In a drone's belt drive this is the large pulley. It takes up to 160 kW from a 48-tooth pulley at 6,000 rpm and turns at half that speed. The belt has 8 mm pitch and is 100 mm wide; flanges on the small pulley guide it.

From the belt's mid-plane and the axis: the pulley drives a freewheel whose 90 mm body passes through its middle. The freewheel's flange, 128 mm across, has its face 3 mm aft of the mid-plane and six M8 threads on a 110 mm circle. Fixed bearing carriers begin 64 mm to either side. It runs dry, in a warm engine bay. One per aircraft, 12 a year.

Half speed means 96 teeth, which makes the pulley 242.9 mm across. It is 106 mm wide, 3 mm more than the belt on each side and 11 mm short of the bearing carriers.

At 3,000 rpm, 160 kW is 510 N m. Shared by six bolts on a 55 mm radius that is 1.5 kN each, or 32 MPa on a 6 mm web. The web lies exactly under the belt's middle, so the belt does not tip the rim, and its aft face meets the freewheel's flange.

A solid wheel of this size would be heavy. The rim is only 3.9 mm thick below the tooth gaps, and six 40 mm windows open the web outside the flange.

For twelve a year it is turned from 7075 bar; then the tooth gaps are hobbed and the web drilled.

The tooth gaps are round, 5.4 mm wide and 3.5 mm deep, with rounded tips. At half depth they leave 5.1 mm, where the round tooth of an 8M belt is about 4.8 mm wide. Involute flanks of module 2.5 would leave only 3.8 mm there, and the belt would ride up on the rim. The gaps are cut with the hob for the belt maker's 8M groove at 96 teeth, and where that groove differs from the drawn one, the hob's form holds. The 48-tooth pulley needs the 8M groove for its own number of teeth, which is asked of its designer.

The model, in build123d:

```python
"""Main pulley."""

import math
from collections import namedtuple
from build123d import *

BELT_PITCH = 8
BELT_CORD = 0.8
BELT_TOOTH = 3.5
PULLEY_TEETH, PULLEY_GAP = (48, 96), 5.4  # the gap's width below its tips, for the round tooth of an 8M belt; the belt maker's hob gives the exact form
PULLEY_SMALL, PULLEY_LARGE = (round(teeth * BELT_PITCH / math.pi - 2 * BELT_CORD, 2) for teeth in PULLEY_TEETH)
PULLEY_WIDTH = 106
PULLEY_RIM = 4
PULLEY_WEB = 6
FREEWHEEL_D = 90
FREEWHEEL_PCD = 110
PITCH = {3: 0.5, 4: 0.7, 5: 0.8, 6: 1, 8: 1.25, 10: 1.5, 12: 1.75}
LEAD_IN = 0.5
SINK = 13.5
UP = (0, 0, 1)
Bore = namedtuple("Bore", "at along d depth kind", defaults=["through"])  # kind: through, sunk, blind, reamed, tapped (blind) or nut (tapped through)


def sin(angle):
    return math.sin(math.radians(angle))


def cos(angle):
    return math.cos(math.radians(angle))


def polar(r, angle):
    return r * cos(angle), r * sin(angle)


def facing(at, along):
    return Location(Plane(at, z_dir=along))


def polygon(points):
    return Face(Wire.make_polygon(points))


def half_section(profile):
    """The face that a table of radius and height gives, ready to revolve about z."""
    return polygon([(r, 0, z) for r, z in profile])


def lead_ins(profile, size=LEAD_IN):
    """A turned profile, listed anticlockwise, with a chamfer on each square outer corner."""
    out = []
    for a, b, c in zip(profile[-1:] + profile, profile, profile[1:] + profile[:1]):
        u, v = Vector(a) - Vector(b), Vector(c) - Vector(b)
        if b[0] and abs(u.dot(v)) < 1e-6 and v.cross(u).Z > 0 and min(u.length, v.length) > 2.6 * size:
            out += [tuple(round(k, 4) for k in Vector(b) + w.normalized() * size)[:2] for w in (u, v)]
        else:
            out.append(b)
    return out


def cut_holes(holes):
    tools = []
    for at, along, d, depth, kind in holes:
        core, deep = (d - PITCH[d], depth + 3 * PITCH[d]) if kind == "tapped" else (d, depth)
        point = [(core / 2, depth)] * (kind == "tapped") + [(core / 2, deep)] * (kind == "tapped") + [(0, deep + 0.3 * core * (kind in ("tapped", "blind")))]
        mouth = [(SINK / 2 + 1, -1), (d / 2, (SINK - d) / 2)] if kind == "sunk" else [(d / 2, -1)]
        tools.append(facing(at, along) * Solid.revolve(half_section([(0, -1), *mouth, (d / 2, depth)] + point), 360, Axis.Z))
    add(tools, mode=Mode.SUBTRACT)


PULLEY_END = PULLEY_WIDTH / 2
SMALL_RIM, MAIN_RIM = (round(d / 2 - BELT_TOOTH - PULLEY_RIM) for d in (PULLEY_SMALL, PULLEY_LARGE))
MAIN_WEB = (-PULLEY_WEB / 2, PULLEY_WEB / 2)
MAIN_PULLEY = lead_ins([(FREEWHEEL_D / 2 + 0.025, MAIN_WEB[0]), (MAIN_RIM, MAIN_WEB[0]), (MAIN_RIM, -PULLEY_END), (PULLEY_LARGE / 2, -PULLEY_END), (PULLEY_LARGE / 2, PULLEY_END),
                        (MAIN_RIM, PULLEY_END), (MAIN_RIM, MAIN_WEB[1]), (FREEWHEEL_D / 2 + 0.025, MAIN_WEB[1])])
MAIN_PULLEY_BOLTS = [Bore((*polar(FREEWHEEL_PCD / 2, 60 * k), MAIN_WEB[0]), UP, 8.4, PULLEY_WEB + 1) for k in range(6)]
MAIN_PULLEY_WINDOWS = [Bore((*polar(86, 30 + 60 * k), MAIN_WEB[0]), UP, 40, PULLEY_WEB + 1) for k in range(6)]


def pulley_gaps(teeth):
    """The gaps for the belt's round teeth: half a circle each, between rounded tips."""
    rim, half, low = teeth * BELT_PITCH / math.tau - BELT_CORD, PULLEY_GAP / 2, -PULLEY_END - 1
    tip = BELT_TOOTH - half
    right, left = ([(rim - tip + x, s * (half + y), low) for x, y in ((0, 0), (tip * sin(45), tip - tip * cos(45)), (tip, tip), (tip + 1, tip))] for s in (1, -1))
    arcs = [right[:3], left[:3], (left[0], (rim - BELT_TOOTH, 0, low), right[0])]
    lines = [right[2:], (right[3], left[3]), left[2:]]
    outline = Wire([Edge.make_three_point_arc(*a) for a in arcs] + [Edge.make_line(*a) for a in lines])
    gap = Solid.extrude(Face(outline), (0, 0, PULLEY_WIDTH + 2))
    return [gap.rotate(Axis.Z, 360 * (k + 0.5) / teeth) for k in range(teeth)]


with BuildPart() as piece:
    revolve(half_section(MAIN_PULLEY), Axis.Z)
    cut_holes(MAIN_PULLEY_BOLTS + MAIN_PULLEY_WINDOWS)
    add(pulley_gaps(PULLEY_TEETH[1]), mode=Mode.SUBTRACT)

result = piece.part
```
